A robot's boom swings through 80 degrees on this pin, outdoors. Measured along the pin from the boom's middle, two bronze bushes of 20.02 mm bore bear on it at ±31.5 mm, and two fixed brackets with 20 mm reamed holes stand from 43.4 to 51.4 mm on each side. Against each bracket's outer face lies a 3 mm keeper plate, whose straight edge passes 7.1 mm below the pin's axis. The lifting actuator pushes off centre, so at its full force one bush loads the pin with 8.8 kN and the other with 4.8 kN the opposite way. The pin goes in from one side, through everything, and must neither turn nor wander. One per robot, 60 a year.

To pass through both brackets and both bushes, the pin has one diameter, 19.95 mm, over its length of 116.8 mm, with 1 mm chamfers to lead it in.

Near each end a slot is milled across one side, 3 mm deep and 3.4 mm wide. The keeper plate's edge stands in it and stops the pin from turning and from sliding. The wear then falls mainly in the bushes, which can be replaced. The slots lie outside the brackets, where the pin carries almost no bending.

The worst bending is under the loaded bush. The bracket there takes 6.5 kN, 15.9 mm away, so 104 N m / 780 mm³ = 133 MPa. Stainless 303 stands that, turns well and needs no plating that the fits would wear off; it is only passivated.

The model, in CadQuery:

```python
"""Shoulder pin."""

import cadquery as cq

SIDES = (1, -1)
BRACKET_X = 43.4
BRACKET_T = 8
PIVOT_D = 20
KEEPER_T = 3
KEEPER_BITE = 3
PIVOT_HALF = BRACKET_X + BRACKET_T + KEEPER_T + 4

KEEPER_SLOT = (BRACKET_X + BRACKET_T - 0.1, BRACKET_X + BRACKET_T + KEEPER_T + 0.3)

slot_y = (-PIVOT_D + KEEPER_BITE - PIVOT_D / 2) / 2
slot_z = (KEEPER_SLOT[0] + KEEPER_SLOT[1]) / 2

slots = (
    cq.Workplane("YZ")
    .pushPoints([(slot_y, s * slot_z) for s in SIDES])
    .rect(PIVOT_D / 2 + KEEPER_BITE, KEEPER_SLOT[1] - KEEPER_SLOT[0])
    .extrude(PIVOT_D, both=True)
)

pin = (
    cq.Workplane("XY")
    .circle(PIVOT_D / 2 - 0.025)
    .extrude(PIVOT_HALF, both=True)
    .faces("<Z or >Z")
    .edges()
    .chamfer(1)
    .cut(slots)
)

result = pin
```
